- Seals a removable door against the front wall of a clear hood filled with argon.
- Datum: centre of the opening, which is 348 mm wide and 340 mm high with 6 mm corner radii.
- Door and wall are flat. Eight metal stops hold them 3 mm apart.
- The stops stand around the opening; their inner edges are 188 mm to each side and 184 mm above and below the centre.
- Beyond what holds the door against the gas, its fixings can give the seal 100 N each, 800 N in all.
- Hood pressure up to 2.7 mbar, room temperature. The door comes off for every load, and the seal must stay on the wall.
- One per machine, 50 a year.

At a few millibar a soft seal is enough, and 800 N over so long a rim allows nothing hard. Closed-cell EPDM sponge, 4.5 mm thick, is squeezed by a third in the 3 mm gap, which takes about 50 kPa.

This pressure fixes the width. The free strip between opening and stops is 14 mm. An 11 mm band has an area of about 15,600 mm² and needs 780 N, just within the limit; a 14 mm band would ask for about 1000 N. It starts 2 mm outside the opening, so it does not bulge into view or get caught by work passing through, and it ends 1 mm short of the stops.

The frame is cut in one piece from sheet, 374 x 366 mm outside, because butt joints at the corners would be the first places to leak. It is glued to the wall.

The model, in build123d:

```python
"""Door gasket. The origin lies on the wall's outer face, 367 mm (DOOR_Z) below the centre of the opening; y points up, z toward the door."""

from build123d import *

CUT = Mode.SUBTRACT


def pair(half, middle=0):
    return middle - half, middle + half


SEAL_T = 4.5
DOOR_Z = 367
OPENING_W, OPENING_H, GASKET_W = 348, 340, 11


def prism(outline, zs, r=0, on=Location(), mode=Mode.ADD):
    plane = Plane(on)
    with BuildSketch(plane.offset(min(zs))) as section:
        Polygon(*outline, align=None)
        if r:
            fillet(section.vertices(), r)
    extrude(section.sketch, abs(zs[1] - zs[0]), dir=plane.z_dir, mode=mode)


def block(xs, ys, zs, r=0, on=Location(), mode=Mode.ADD):
    prism([(xs[0], ys[0]), (xs[1], ys[0]), (xs[1], ys[1]), (xs[0], ys[1])], zs, r, on, mode)


with BuildPart() as p:  # at its free thickness; the metal stops hold the door at 3 mm, where the seal takes just under 100 N from each fixing
    block(pair(OPENING_W / 2 + 2 + GASKET_W), pair(OPENING_H / 2 + 2 + GASKET_W, DOOR_Z), (0, SEAL_T), 16)
    block(pair(OPENING_W / 2 + 2), pair(OPENING_H / 2 + 2, DOOR_Z), (0, SEAL_T), 8, mode=CUT)

result = p.part
```
